At the elbow of a packing robot, a fork carries two sealed ball bearings of 25 × 47 × 12 mm with inner rings 32 mm across. From the fork's middle plane they lie between 30 and 42 mm on either side. This part turns in them and carries two arm tubes, one outside each cheek. The tubes' split clamps have 22 mm bores and occupy 46 to 94 mm from the same plane, with a loose 4 mm ring between clamp and bearing. The two tubes together push and pull with up to 2,450 N, reversing in every cycle. The inner rings must slide on by hand, because the outer rings are the pressed ones. Make 150 a year.

Everything is round and on one axis, so the shaft is turned from stainless 304, 188 mm long and symmetrical about the middle plane.

- The collar is 29 mm in diameter and 60 mm long. Its ends locate the bearings, and at 29 mm it touches only their 32 mm inner rings, not the seals.
- The journals are 24.99 mm, so the rings slide on by hand. They run out to 45.5 mm, which centres the loose rings too but ends 0.5 mm before the clamps.
- The ends are 22 mm for the clamps and finish flush with them at 94 mm.

Each tube loads the shaft with 1,225 N at 70 mm, 34 mm outside the bearing's centre. That makes 42 N m, or 27 MPa on the 25 mm journal. At the step down to 22 mm, 30 N m is left, which makes 29 MPa. 304 yields at about 205 MPa, but the load reverses in every cycle, so fatigue decides: a smooth turned bar of 304 bears about 170 MPa either way for good. Even if the sharp corners of the steps and the clamps' edges triple the stress, it comes to 87 MPa, about half of that. Chamfers of 0.5 mm lead the bearings on.

The model, in build123d:

```python
"""Elbow shaft A."""

from build123d import *

LEAD = 0.5  # chamfer of the shaft's ends and steps, and the journals' distance from the clamps
SLIDING = 0.01  # play of the inner rings on their h6 journals
FORK_W = 84
ELBOW_BEARING = (25, 47, 12, 32)  # 6005-2RS: bore, outside, width, inner ring
TWIN_Y = 70
SHAFT_D = 22
COLLAR_D = 29
LUG_W = 48
SEAT_Z = FORK_W / 2 - ELBOW_BEARING[2]  # inner faces of the elbow bearings, from the middle plane


def outline(corners, plane=Plane.XY):
    """A polygon through corners (x, y) or (x, y, radius)."""
    points = [c[:2] for c in corners]
    turning = sum(a[0] * b[1] - b[0] * a[1] for a, b in zip(points, points[1:] + points[:1]))
    with BuildSketch(plane) as sketch:
        Polygon(*(points if turning > 0 else points[::-1]), align=None)
        for x, y, radius in (c for c in corners if len(c) == 3):
            fillet(sketch.vertices().sort_by_distance((x, y, 0))[0], radius)
    return sketch.sketch


def section(points):
    """The half section (radius, z) of a round piece."""
    return outline(points, Plane.XZ)


def stepped(steps):
    """The section of a shaft from steps (diameter, from z, to z), each end and rising step chamfered."""
    points = []
    for k, (d, z0, z1) in enumerate(steps):
        r = d / 2
        points += [(r - LEAD, z0), (r, z0 + LEAD)] if k == 0 or steps[k - 1][0] < d - 2.5 else [(r, z0)]
        points += [(r, z1 - LEAD), (r - LEAD, z1)] if k == len(steps) - 1 or steps[k + 1][0] < d - 2.5 else [(r, z1)]
    return [(0, steps[0][1]), *points, (0, steps[-1][2])]


SHAFT_A_END, SEAT_A_END = TWIN_Y + LUG_W / 2, TWIN_Y - LUG_W / 2 - LEAD
ELBOW_JOURNAL = ELBOW_BEARING[0] - SLIDING
ELBOW_SHAFT_A = [(SHAFT_D, -SHAFT_A_END, -SEAT_A_END), (ELBOW_JOURNAL, -SEAT_A_END, -SEAT_Z), (COLLAR_D, -SEAT_Z, SEAT_Z),
                 (ELBOW_JOURNAL, SEAT_Z, SEAT_A_END), (SHAFT_D, SEAT_A_END, SHAFT_A_END)]

with BuildPart() as shaft:
    revolve(section(stepped(ELBOW_SHAFT_A)), Axis.Z)

result = shaft.part
```
